Inside a drone's body, this part carries two battery packs and also forms the upper boom of two crossed girders. Heights count from the arms' plane, x and y from the centre. Four ribs on the diagonals support it at -11; each has a peg, 5 x 0.5 mm, 112 out and 4.75 to one side. The packs cover 190 x 210 (x by y), weigh 54 N and press with 216 N in a landing. Full thrust pushes 1.3 kN along each diagonal. A circuit board needs M3 standoffs at x = 103 and 133, y = ±30. An autopilot needs a 30.5 mm square of M3 holes centred at x = -121. Two cable bundles cross beyond the packs' ends, at y = ±117. The hull's floor is at -45.5, and its height may scatter by half a millimetre. Make 300 a year.

One sheet can be boom, battery tray and both equipment shelves. I take 1 mm 5052-H32, laser-cut and bent, with no screw under the packs: it is bonded to the ribs, and slots over their pegs place it.

Four windows take out what carries nothing. They leave bars 22 mm wide along the diagonals, where 1.3 kN over 22 mm² is 59 MPa, and a 10 mm rim. Tabs 12 mm high, bent up at ends and sides, keep the packs from sliding, with 1 mm of play on each side.

The shelves reach out to x = 140 and -144. Four legs, bent down beside them, stand on the hull's floor, since a 1 mm sheet would shake that far out. The legs are 0.5 mm short and their feet are bent to 86.5 degrees, so they stand a little open and give when the floor is high. Their toes end 0.14 mm above the floor as drawn, and 0.64 mm above a low one, so each foot must be bedded in epoxy paste, which fills the gap and bonds it down. An ear at each end, with a slot for a cable tie, holds the bundles.

The part in build123d (millimetres):

```python
"""Centre board. The ribs' upper boom, bonded to them, so that no screw lies under the packs.
It is drawn with the sheet's underside on z = 0, which lies at -11 from the arms' plane; the constants that end in _Z count from that plane."""

import math
from build123d import *

ARM_ANGLES = (45, 135, 225, 315)
CORNERS = ((1, 1), (-1, 1), (-1, -1), (1, -1))  # signs of x and y, in the order of the arms
SIDES = (1, -1)
M3_CLEAR = 3.4
BELLY_Z = -46
SHELL_WALL = 0.5
FLOOR_Z = BELLY_Z + SHELL_WALL
CLINCH_HOLE = 4.2  # for self-clinching nuts and standoffs M3
FRAME_GAP = 0.5  # the legs are so much short of the hull's floor: as much as its height may scatter
FOOT_BEND = 86.5  # the feet stand a little open, and give on a high floor; epoxy paste fills the gap under them
RIB_T = 0.5
RIB_W = 10  # over its flanges, which lie centred on the diagonal
DECK_PEG = 112  # each rib's peg stands so far out along its diagonal
PEG_SLOT = (5.3, 1)
DECK_Z = -11
DECK_T = 1
PACKS = (190, 210)  # two packs of 95 x 210 x 70 lie side by side, their length along y
DECK_CORNER = 5
DECK_BAR = 22  # along the diagonals
DECK_RIM = 10
STOP_H = 12
END_STOP = (30, 62)  # from x to x, at both ends of each pack
SIDE_STOP = (78, 92)  # from y to y
SHELF_Y = 36
SHELF_X = (140, -144)  # the outer edges: one shelf carries the distribution board, the other the autopilot
SHELF_LEG = (102, 115)  # from x to x; two legs stand each shelf on the belly
SHELF_FOOT = 6
SHELF_WINDOW = (26, 44)
AUTOPILOT_X = -121
AUTOPILOT_PITCH = 30.5  # the usual square of M3 holes
AUTOPILOT_WINDOW = 24
EAR = (14, 17)  # the rear arms' leads are tied under these two
EAR_SLOT = (6, 3)
DECK_TOP = DECK_Z + DECK_T
BOARD_CORNER = 4
LEAD_PAD = (18, 10, 2)  # foam under an ear, which stands over both its cut edges
TIED_H = 3.6  # the leads under that pad
TIE_LOOP = (LEAD_PAD[1], DECK_T + LEAD_PAD[2] + TIED_H)
PDB_X = 127
PDB_HOLES = [(x, side * 30) for x in (-24, 6) for side in SIDES]
EAR_Y = PACKS[1] / 2 + EAR[1] - TIE_LOOP[0] / 2  # the middle of the bar that is tied


def mirrored(x, y):
    return sorted({(sx * x, sy * y) for sx, sy in CORNERS})


STANDOFFS = [(PDB_X + x, y) for x, y in PDB_HOLES]


def under_ribs(*reaches):
    """The places of the ribs' webs, so far along the diagonals."""
    return [Rot(0, 0, angle) * Pos(x, (RIB_W - RIB_T) / 2) for angle in ARM_ANGLES for x in reaches]


def flange(start, end, t, *legs):
    """What is bent from the edge of a sheet that lies on z = 0, left of the way from start to end. legs: each bend's angle (up is positive) and the flat after it."""
    edge = Vector(end) - Vector(start)
    with BuildPart() as bent:
        with BuildSketch(Plane(Vector(start), x_dir=edge.cross(Vector(0, 0, 1)), z_dir=-edge)):
            with BuildLine():
                tip, heading = Vector(0, t / 2), Vector(1, 0)
                for angle, flat in legs:
                    bend = JernArc(tip, heading, 1.5 * t, angle)
                    heading = bend % 1
                    tip = Line(bend @ 1, bend @ 1 + heading * flat) @ 1
            trace(line_width=t)
        extrude(amount=-edge.length)
    return bent.part


def folded(web, flanges, t):
    with BuildPart() as sheet:
        extrude(web, t, dir=(0, 0, 1))
        for start, end, legs in flanges:
            add(flange(start, end, t, *legs))
    return sheet.part


def deck_sheet():
    """The centre board's flat top, and its stops and legs."""
    (x, y), bend, bar = (size / 2 for size in PACKS), 2 * DECK_T, DECK_BAR / math.sqrt(2)
    with BuildSketch() as windows:
        for reach, turn in ((x - DECK_RIM, 0), (y - DECK_RIM, 90)):
            with PolarLocations(0, 2, turn):
                Polygon((bar, 0), (reach, bar - reach), (reach, reach - bar), align=None)
        fillet(windows.vertices(), BOARD_CORNER)
    with BuildSketch() as top:
        Rectangle(*PACKS)
        chamfer(top.vertices(), DECK_CORNER)
        with Locations((sum(SHELF_X) / 2, 0)):
            RectangleRounded(SHELF_X[0] - SHELF_X[1], 2 * SHELF_Y, BOARD_CORNER)
        RectangleRounded(EAR[0], 2 * (y + EAR[1]), 2)
        add(windows.sketch, mode=Mode.SUBTRACT)
        with Locations(*mirrored(0, EAR_Y - (TIE_LOOP[0] + EAR_SLOT[1]) / 2)):
            RectangleRounded(*EAR_SLOT, 1, mode=Mode.SUBTRACT)
        with Locations(*under_ribs(DECK_PEG)):
            Rectangle(*PEG_SLOT, mode=Mode.SUBTRACT)
        with Locations(*STANDOFFS):
            Circle(CLINCH_HOLE / 2, mode=Mode.SUBTRACT)
        with Locations(((STANDOFFS[0][0] + STANDOFFS[-1][0]) / 2, 0)):
            RectangleRounded(*SHELF_WINDOW, BOARD_CORNER, mode=Mode.SUBTRACT)
        with Locations((AUTOPILOT_X, 0)):
            Circle(AUTOPILOT_WINDOW / 2, mode=Mode.SUBTRACT)
            with GridLocations(AUTOPILOT_PITCH, AUTOPILOT_PITCH, 2, 2):
                Circle(M3_CLEAR / 2, mode=Mode.SUBTRACT)
    stop, leg = [(90, STOP_H - bend)], [(-90, DECK_TOP - FLOOR_Z - FRAME_GAP - 2 * bend), (-FOOT_BEND, SHELF_FOOT)]
    quarter = ((((x, SIDE_STOP[0]), (x, SIDE_STOP[1])), stop), (((END_STOP[1], y), (END_STOP[0], y)), stop), (((SHELF_LEG[1], SHELF_Y), (SHELF_LEG[0], SHELF_Y)), leg))
    return top.sketch, [(*[(sx * u, sy * v) for u, v in ends[:: sx * sy]], legs) for ends, legs in quarter for sx, sy in CORNERS]


result = folded(*deck_sheet(), DECK_T)
```
